- Last spur gear in a toy's drive. It turns the vertical shaft of a swivelling wheel unit, and holds shaft and unit up when the toy is lifted.
- Datum: z = 0 is 0.5 mm above the lower end of the mating pinion.
- Pinion: PA6, 11 teeth, module 0.5, 20 degrees, profile shift +0.35, 4 mm long, 10.5 mm from the shaft. A 13 mm worm wheel sits directly on top of it.
- Ratio 11:31.
- Shaft: 2.0 mm from a 3 mm shoulder at z = 1.75 up to z = 10, knurled to 2.18 mm where the gear sits.
- A fixed acetal bush, 9 mm across, surrounds the shaft and ends at z = 1.4. The gear may rest on it.
- A fixed boss begins at z = 6.9.
- Torque is 19 N mm rated and 81 N mm stalled, at 133 rpm.
- 200,000 a year, greased.

The bush rises into the gear's own plane, so the gear is cupped over it.

- **Teeth:** 31, with a shift of -0.35. The small pinion needs +0.35 to avoid undercut, and the opposite shift here keeps the centres at 10.5 mm. The face is 3 mm, which stays inside the pinion's length and 0.5 mm under the worm wheel. Stalled, a tooth carries 81/7.75 = 10.5 N.
- **Cup:** 11 mm across and 1.75 mm deep. Its web meets the shaft's shoulder and hangs 0.35 mm over the bush, so the shaft can drop that far before the gear rests on it.
- **Hub:** 4.2 mm across, up to z = 6. With the 1.25 mm web it makes a bore of 4.25 mm, of which the 0.3 mm lead-in leaves the knurl 3.95 mm of grip. The 0.9 mm under the boss leaves room for the gate's stub.
- **Material:** moulded acetal, against the pinion's PA6. The bush is acetal too, a pair that is prone to squeak and wear, but the two touch only while the toy is held up, greased and lightly loaded.

CAD program (CadQuery, mm):

```python
"""Main gear. Cupped over the fixed bush round its shaft.

The gear is drawn from its underside, the brief's z = 0. BUSH_Z, MAIN_GEAR_Z and MAIN_WEB_Z are heights over the
floor on which the toy stands, where that underside lies at 25.2.
"""

from math import acos, cos, pi, radians, sin, tan
import cadquery as cq

DRAFT = 1.0
HUB_D = 4.4
PRESS_D = 1.98  # grips on the shaft's straight knurl, 2.18 over its crests
LEAD_IN = 0.3
BUSH_D = 9
BUSH_Z = 26.6
END_PLAY = 0.35
MODULE, PRESSURE_ANGLE, THINNING = 0.5, 20, 0.06
MAIN_TEETH = 31
SHIFT = 0.35
MAIN_ADDENDUM = 1.1
GEAR_W = 3
MAIN_GEAR_Z = 25.2
MAIN_WEB_Z = BUSH_Z + END_PLAY


def turned(*points):
    """A closed profile of (radius, z) revolved about z."""
    return cq.Workplane("XZ").polyline(points).close().revolve(360, (0, 0, 0), (0, 1, 0))


def toothed(teeth, flank):
    """A gear's outline with a tooth on the x axis; flank lists (radius, half angle) from root to tip."""
    def at(r, angle):
        return r * cos(angle), r * sin(angle)

    (root_r, root_a), (tip_r, _), pitch = flank[0], flank[-1], 2 * pi / teeth
    outline = cq.Workplane("XY").moveTo(*at(root_r, -root_a))
    for k in range(teeth):
        rise, fall = ([at(r, k * pitch + way * a) for r, a in flank] for way in (-1, 1))
        outline = (
            outline.lineTo(*rise[1])
            .threePointArc(rise[2], rise[3])
            .threePointArc(at(tip_r, k * pitch), fall[3])
            .threePointArc(fall[2], fall[1])
            .lineTo(*fall[0])
            .threePointArc(at(root_r, (k + 0.5) * pitch), at(root_r, (k + 1) * pitch - root_a))
        )
    return outline.close()


def flank_points(root, base, tip, half_angle):
    """Three points of an involute, and a radial foot below the base circle."""
    return [(root, half_angle(base))] + [(r, half_angle(r)) for r in (base, (base + tip) / 2, tip)]


def spur_outline(teeth, shift=0, addendum=1):
    alpha, pitch_r = radians(PRESSURE_ANGLE), MODULE * teeth / 2
    base_r = pitch_r * cos(alpha)
    half = (MODULE * (pi / 2 + 2 * shift * tan(alpha)) - THINNING) / (2 * pitch_r)

    def half_angle(r):
        return half + tan(alpha) - alpha - tan(acos(base_r / r)) + acos(base_r / r)

    return toothed(teeth, flank_points(pitch_r + MODULE * (shift - 1.25), base_r, pitch_r + MODULE * (shift + addendum), half_angle))


web = MAIN_WEB_Z - MAIN_GEAR_Z
slope = tan(radians(DRAFT))
cup_r, hub_r, bore_r = (BUSH_D + 2) / 2, (HUB_D - 0.2) / 2, PRESS_D / 2

cup = turned((0, 0), (cup_r, 0), (cup_r - web * slope, web), (0, web))
hub = turned((0, GEAR_W), (hub_r + GEAR_W * slope, GEAR_W), (hub_r, 2 * GEAR_W), (0, 2 * GEAR_W))
bore = turned((0, web), (bore_r + LEAD_IN, web), (bore_r, web + LEAD_IN), (bore_r, 2 * GEAR_W), (0, 2 * GEAR_W))

result = (
    spur_outline(MAIN_TEETH, -SHIFT, MAIN_ADDENDUM)
    .extrude(GEAR_W)
    .cut(cup)
    .union(hub)
    .cut(bore)
)
```
